A rotor arm, a 90 mm aluminium tube that rises outward by 3 degrees, is held between two level hub plates by split blocks. This half sits under the arm at 120 mm from the hub's axis and, turned over, above it at 280 mm; in both places the plate's face is 53.8 mm from the arm's axis. Measured across the arm from its axis, M8 bolts pass through both plates at ±53 mm, and 8 mm dowels at ±34 mm reach 11.2 mm into the block from the plate. At the inner place one more M8 bolt passes through the arm's middle; at the outer place adhesive is fed in there. The arm is bonded in. At full thrust it presses on this half with up to 9.6 kN. We need 32 a year.

Because the arm rises, the distance to the plate differs between halves, but it repeats crosswise: one block serves inner-below and outer-above. It also means that this half takes the flight load in compression at both places.

I mill it from 6061-T6 plate, 25 mm thick along the arm. Then 9.6 kN on 90 x 25 mm is 4.3 MPa on the tube. The bore is tilted by 3 degrees and is 0.05 mm larger in radius than the arm, for the glue.

The block ends exactly at the arm's axis, so the two halves meet face to face and the bolts beside the tube can be tightened fully without crushing it. A width of 122 mm leaves 3.5 mm of metal on each side of the outer bolt holes. The dowel holes are 13 mm deep and slightly under 8 mm, so the pins stay put. The middle 9 mm hole serves as bolt hole or glue port.

CAD program (CadQuery, mm):

```python
"""Low clamp. Bonded to the arm and dowelled to its plate. The halves close solid, so their bolts take full torque; an outer clamp's middle hole feeds the glue"""

from math import radians, tan
import cadquery as cq

CLEAR = {3: 3.4, 4: 4.5, 5: 5.5, 6: 6.6, 8: 9, 10: 11}
ARM_RISE = 3
GLUE = 0.05
DOWEL_GRIP = 0.015
ARM_D = 90
DOWEL_D = 8
CLAMP_R, CLAMP_W, CLAMP_T, CLAMP_BOLT_Y, CLAMP_DOWEL_Y, CLAMP_DOWEL_L = (120, 280), 122, 25, 53, 34, 16
PLATE_GAP = 116
RISE = tan(radians(ARM_RISE))
MID_R = sum(CLAMP_R) / 2
CLAMP_H = [PLATE_GAP / 2 + (r - MID_R) * RISE for r in CLAMP_R]


def make_clamp(width, height, thick, bolts_y, bolt, seat_r=ARM_D / 2, rise=0):
    """Half of a split clamp under the arm"""
    seat = (
        cq.Workplane("YZ")
        .circle(seat_r)
        .extrude(2 * thick, both=True)
        .rotate((0, 0, 0), (0, 1, 0), -rise)
    )
    return (
        cq.Workplane("XY")
        .box(thick, width, height, centered=(True, True, False))
        .translate((0, 0, -height))
        .faces(">Z")
        .workplane(origin=(0, 0, 0))
        .pushPoints([(0, y) for y in bolts_y])
        .hole(CLEAR[bolt])
        .cut(seat)
    )


height = CLAMP_H[0]

result = (
    make_clamp(CLAMP_W, height, CLAMP_T, (-CLAMP_BOLT_Y, 0, CLAMP_BOLT_Y), 8, seat_r=ARM_D / 2 + GLUE, rise=ARM_RISE)
    .faces("<Z")
    .workplane(origin=(0, 0, -height))
    .pushPoints([(0, -CLAMP_DOWEL_Y), (0, CLAMP_DOWEL_Y)])
    .hole(DOWEL_D - 2 * DOWEL_GRIP, CLAMP_DOWEL_L - 3)
)
```
